This piece forms both sides and the rump of a toy scorpion's trunk; we need 100,000 a year. Measured in mm from the midplane (x), rearward (y) and up from the floor (z), it stands on the chassis deck at z 26.5 and carries the back shell at z 49, from the face at y -38 to the rump at y 63. The half width at the top is 28.6 in front and 20.4 behind. The deck ends at y 58.7. Ribs on it stand 2.4 high inside this piece and keep it in place: one at each side, out to x 25.7 near y -24, and one across the middle, 9.4 wide, from y 56.6 to 58. Tabs of the back shell reach 2 down inside the sides at y 17 and 39. The head's lower edge rises from z 41 at y -38 to z 49 at y -17. Shoulder plates of the back overhang to x 35.2, from y -17 to 12, and are open below. Leg carriers swing through each side between y -11 and 23, up to z 34.4. A tail plug, 16 wide and 14 high, enters the rump at z 49 as far as y 51.4; its prongs catch at y 49.7, 12 apart. Between the prongs sits the tail's connector, whose neck is 6 wide and 7.8 high, centred at z 49, from y 49.5 to 51.1. Lifting the toy by its tail puts 0.55 N m on that plug.

The back shell and the chassis clamp this piece, so it needs no screws of its own. I mould it in ABS as one U with 1.6 mm walls: the rump then ties the two sides together and holds the lower half of the tail's socket.

The leg windows reach up to z 35.4, 1 mm above the carriers, and are open at the lower edge. The mould half that leaves downward forms them, with no slide. A 1.4 mm ledge on each side closes the shoulder plates from below.

The tail's plug lies in a notch with 0.1 mm of play at each side and 0.03 below, widened by 0.8 at its mouth as a lead-in. Two 1.4 mm ribs under the plug carry its load down to the chassis deck. A cross wall from y 49.6 to 51 gives the prongs their catch, and a notch in it holds the tail's connector.

The model, in build123d:

```python
"""Flanks."""

import math
from functools import cache
from build123d import *

WALL = 1.6
THIN = 1.4
DRAFT, PIN_DRAFT = 1, 0.6  # degrees: on walls, and on ribs, bosses and bores
SHUT_DRAFT = 3  # degrees, where the mould's halves shut on each other
DECK = 26.5
RIM = 49
FACE_Y, NECK_Y, RUMP_Y = -38, -17, 63
BROW = [(-72, 30.6), (-66, 31), (-60, 34.5), (-47.5, 39.5), (FACE_Y, 41), (-24, 43), (NECK_Y - 0.3, RIM)]  # y, z of the head's lower edge
FLANK = [(28.6, FACE_Y), (28.6, NECK_Y), (28, 5), (25, 28), (20.4, RUMP_Y)]  # half plan at the rim
FLANK_TUCK = 1  # how much narrower a side is at the deck
LEG_WINDOW = (-13, 24, 35.4)  # from y, to y, top
PAULDRON = [(19, NECK_Y + 0.2), (35.2, NECK_Y + 0.2), (35.2, 12), (19, 14.2)]  # plan of a shoulder plate
PLUG_HALF = 8
PLUG_HIGH = 14
PLUG_FIT, PLUG_SIDE_PLAY, PLUG_LEAD = 0.03, 0.1, 0.8  # with a lead-in on plug, prongs and mouth it finds its way from 1.5 aside
PRONG_T = 2
PRONG_PLAY = 0.15
SOCKET_WALL, SOCKET_HALF = (49.6, 51), PLUG_HALF - PRONG_T - PRONG_PLAY
SOCKET_RIB = ((4.8, SOCKET_WALL[1] - 0.6), (6.3, RUMP_Y - 1))  # such ribs carry the plug, from its nose to its corners at the rump
SOCKET_HIGH = PLUG_HIGH / 2 + PLUG_FIT  # above and below the rim
COUPLER_NECK = (3, 3.9)
BAY_REAR = 57.2


def slope(degrees):
    return math.tan(math.radians(degrees))


def flipped(points):
    return [(-p[0], *p[1:]) for p in points]


def both(half):
    """A whole outline from its +x half."""
    return list(half) + flipped([p for p in half[::-1] if p[0]])


def oblong(x0, x1, y0, y1):
    return [(x0, y0), (x1, y0), (x1, y1), (x0, y1)]


def level(outline, z):
    return [(x, y, z) for x, y in outline]


def grown(outline, by):
    """A polygon with each side moved outward."""
    points = [Vector(*p) for p in outline]
    sense = math.copysign(1, sum(a.cross(b).Z for a, b in zip(points, points[1:] + points[:1])))
    normals = [(b - a).normalized().cross(Vector(0, 0, sense)) for a, b in zip(points, points[1:] + points[:1])]
    moved = [p + (m + n) * (by / (1 + m.dot(n))) for p, m, n in zip(points, normals[-1:] + normals, normals)]
    return [(p.X, p.Y) for p in moved]


def faceted(*rings):
    """A ruled loft through polygons, with flat facets wherever four corners lie in a plane."""
    rings = [[Vector(p) for p in ring] for ring in rings]
    faces = [Face(Wire.make_polygon(ring)) for ring in (rings[0], rings[-1])]
    for low, high in zip(rings, rings[1:]):
        for a, b, c, d in zip(low, low[1:] + low[:1], high[1:] + high[:1], high):
            flat = abs((c - a).cross(d - b).normalized().dot(b - a)) < 1e-8
            faces.append(Face(Wire.make_polygon([a, b, c, d])) if flat else Face.make_surface_from_curves(Edge.make_line(a, b), Edge.make_line(d, c)))
    return Solid(Shell(faces)).fix()


def prism(outline, z0, z1, draft=DRAFT):
    """A drafted extrusion: the outline lies at z0, and narrows toward z1."""
    return faceted(level(outline, z0), level(grown(outline, -abs(z1 - z0) * slope(draft)), z1))


def rib(x0, x1, y0, y1, z0, z1):
    return prism(oblong(x0, x1, y0, y1), z0, z1, PIN_DRAFT)


def block(x0, x1, y0, y1, z0, z1):
    return prism(oblong(x0, x1, y0, y1), z0, z1, 0)


def with_mirror(*shapes):
    return [*shapes, *(shape.mirror(Plane.YZ) for shape in shapes)]


def across(profile, half=60):
    """A side profile of (y, z), run across the whole width."""
    return faceted(*[[(x, y, z) for y, z in profile] for x in (-half, half)])


def band(a, b, d):
    """The outline of a web d wide from a to b."""
    side = (Vector(*b) - Vector(*a)).normalized().cross(Vector(0, 0, d / 2))
    return [(p[0] + way * side.X, p[1] + way * side.Y) for p, way in ((a, 1), (b, 1), (b, -1), (a, -1))]


def plug_notch(way):
    """Half the tail's socket in the rump, with its lead-in: way is 1 above the rim, -1 below it. Its outer edges lean, for the mould's shut-off."""
    def mouth(y, flare, draft, end_draft=0):
        half, high = PLUG_HALF + PLUG_SIDE_PLAY + flare, SOCKET_HIGH + flare
        return [(x, y + (high - z) * slope(end_draft), RIM + way * z) for x, z in both([(half + (high + 1) * slope(draft), -1), (half, high)])]
    lip = RUMP_Y - 0.3
    return faceted(mouth(RUMP_Y - 3, 0, PIN_DRAFT), mouth(lip - PLUG_LEAD, 0, PIN_DRAFT), mouth(lip, PLUG_LEAD, SHUT_DRAFT), mouth(RUMP_Y + 0.2, PLUG_LEAD, SHUT_DRAFT, SHUT_DRAFT))


def coupler_notch(way):
    x, z = (v + 0.1 for v in COUPLER_NECK)
    return block(-x, x, SOCKET_WALL[0] - 1, SOCKET_WALL[1] + 1, RIM - way, RIM + way * z)


def under_brow(gap=0.0):
    """All that lies below and behind the head armour."""
    edge = [(y, z - gap) for y, z in BROW]
    return across([(-150, 0), (-150, edge[0][1]), *edge, (BROW[-1][0] + 60 * slope(PIN_DRAFT), RIM + 60), (150, RIM + 60), (150, 0)], 100)


def flank_body(inset=0.0, front=FACE_Y + 0.1):
    top = [(x - inset, y) for x, y in FLANK]
    top[0], top[-1] = (top[0][0], front), (top[-1][0] + inset * 0.13, RUMP_Y - inset)
    low = [(x - FLANK_TUCK, y) for x, y in top]
    low[0], low[-1] = (low[0][0], front + 0.3), (low[-1][0], low[-1][1] - 0.5)
    return faceted(level(both(low), DECK), level(both(top), RIM))


def flank_room():
    return flank_body(WALL, FACE_Y - 10)


def leg_windows():
    return with_mirror(prism(oblong(20, 40, *LEG_WINDOW[:2]), DECK - 1, LEG_WINDOW[2], 8))


@cache
def make_flanks():
    with BuildPart() as flanks:
        add(flank_body())
        ledge = [(27.5, PAULDRON[0][1]), *PAULDRON[1:3], (26.4, 13.2)]
        add(with_mirror(prism(ledge, RIM, RIM - THIN, 25)))  # closes the shoulder plates from below
        for y, half in ((27, 25.1), (59, 20.9)):  # panel lines
            add(with_mirror(faceted(*[level([(half - tuck - deep, y), (half + 1, y + 1.2), (half + 1, y - 1.2)], z) for z, tuck, deep in ((DECK - 1, FLANK_TUCK, 0.5), (RIM + 1, 0, 0.4))])), mode=Mode.SUBTRACT)
        add(flank_room(), mode=Mode.SUBTRACT)
        add(under_brow(0.1) + block(-60, 60, NECK_Y, 80, 0, 60), mode=Mode.INTERSECT)
        add(prism(both([(18.4, BAY_REAR + 1), (18, RUMP_Y - 1)]), DECK, DECK + THIN, 0))  # closes the rump from below
        foot = (RIM - DECK) * slope(PIN_DRAFT)
        add(rib(-SOCKET_HALF - foot, SOCKET_HALF + foot, SOCKET_WALL[0] - foot, SOCKET_WALL[1] + foot, DECK, RIM))
        add(with_mirror(prism(band(*SOCKET_RIB, THIN), DECK, RIM - SOCKET_HIGH, PIN_DRAFT)))
        add([*leg_windows(), plug_notch(-1), coupler_notch(-1)], mode=Mode.SUBTRACT)
    return flanks.part


result = make_flanks()
```
